A walking robot carries its 5.6 kg battery pack on the back of an upright frame plate. One rail holds the pack's lower end and an identical one its upper end.

Datum: x = 0 is the pack's middle, y = 0 its end face with +y along the pack, and z = 0 the plate's face.
- Plate: three M4 threads at x = -48, 0 and 48, y = 22. A window in it starts at y = 38 and must stay free.
- Pack: 154 mm wide. Its back lies on the rail. Its end face has two M4 threads at x = ±40, 24 mm from its back.
- The pack comes in straight from behind and covers the rail's fixings. To let it in, the two rails stand 1 mm further apart than the pack is long. A 1 mm shim then fills the gap at the upper end, where y = 0 is the shim's outer face.
- Load: five times the pack's weight in a stumble, 275 N, on one rail.
- 200 a year.

The pack needs a face under its back and another across its end, so a piece of standard 40 × 40 × 4 angle does the job. It is sawn to 120 mm and drilled in a jig. That length leaves 12 mm beyond the outer plate screws.

One leg lies on the plate and ends at y = 36, short of the window. Its three holes are countersunk to 9.2 mm, because the pack lies on them and a proud head would hold it off. The other leg stands across the pack's end, with two 4.5 mm holes at z = 28: the pack's 24 mm plus the 4 mm of metal under it.

With 275 N at those screws, the leg bends at its root with 275 × 24 = 6,600 N mm. The section there is 120 × 4² / 6 = 320 mm³, so the stress is 21 MPa, which is low for 6063-T6. The rail is symmetrical about its middle, so it turns round to serve the other end.

The model, in CadQuery:

```python
"""Battery rail."""

import cadquery as cq

CLEARANCE = {2: 2.4, 2.5: 2.9, 3: 3.4, 4: 4.5, 5: 5.5, 6: 6.6}
RAIL = (40, 4, 120)

RAIL_SCREWS = [(x, 22) for x in (-48, 0, 48)]
PACK_SCREWS = [(x, 28) for x in (-40, 40)]

leg, t, length = RAIL
rail = (
    cq.Workplane("YZ")
    .polyline([(-t, 0), (leg - t, 0), (leg - t, t), (0, t), (0, leg), (-t, leg)])
    .close()
    .extrude(length / 2, both=True)
    .copyWorkplane(cq.Workplane("XY", origin=(0, 0, t)))
    .pushPoints(RAIL_SCREWS)
    .cskHole(4.5, 9.2, 90)
    .copyWorkplane(cq.Workplane("XZ", origin=(0, -t, 0)))
    .pushPoints(PACK_SCREWS)
    .hole(CLEARANCE[4], t)
)

result = rail
```
